A suspension arm of a 500 kg carrier turns on a pin held by two plates. The inner plate can't reach the frame's side rail by itself, and this part bridges the gap.

- Datum: inner face of the rail, a 40 x 40 x 3 steel tube, at its mid-height.
- The plate is 8 mm thick; its near face stands 45 mm inboard of the datum. An 8 mm hole through it at the datum height vents the part.
- The pin's axis lies 88 mm below the datum height. There, in the plate's middle, act at worst 3600 N upward, 2700 N fore or aft and 830 N sideways, together.
- The arm moves underneath: stay within 45 mm below the datum height.
- Welded frame, coated afterwards, indoor use.
- 800 a year.

Twist decides the section: 2700 N at 88 mm below the axis is 238 N·m. In an open channel of 3 mm wall that would mean roughly 700 MPa of shear. A closed 40 x 40 x 3 tube takes it at 238 / 8.2 cm³ = 29 MPa.

Bending at the rail adds 3600 x 49 + 830 x 88 = 249 N·m one way and 2700 x 49 = 132 N·m the other. Together they give 381 / 4.66 cm³ = 82 MPa, and with the twist √(82² + 3 x 29²) = 96 MPa, well under the 235 MPa yield of S235.

The tube matches the rail's height, so it can be welded all round once the gaps at the rail's rounded corners are filled. It is a square saw cut at both ends, 45 mm long, with no other work.

The part in CadQuery (millimetres):

```python
"""Pivot stub, drawn standing on one end; in the frame its z axis lies level, square to the rail's face and at its mid-height."""

import cadquery as cq

TUBE, TUBE_WALL, TUBE_R = 40, 3, 5  # EN 10219 40 x 40 x 3
STUB_L = 45


def tube(length, width=TUBE, height=TUBE, wall=TUBE_WALL, radius=TUBE_R):
    outer = cq.Workplane("XY").rect(width, height).extrude(length).edges("|Z").fillet(radius)
    bore = (
        cq.Workplane("XY")
        .rect(width - 2 * wall, height - 2 * wall)
        .extrude(length)
        .edges("|Z")
        .fillet(radius - wall)
    )
    return outer.cut(bore)


# Welded all round, with the flares at the rail's corners filled; the worst loads together stress it to 96 MPa.
stub = tube(STUB_L)

result = stub
```
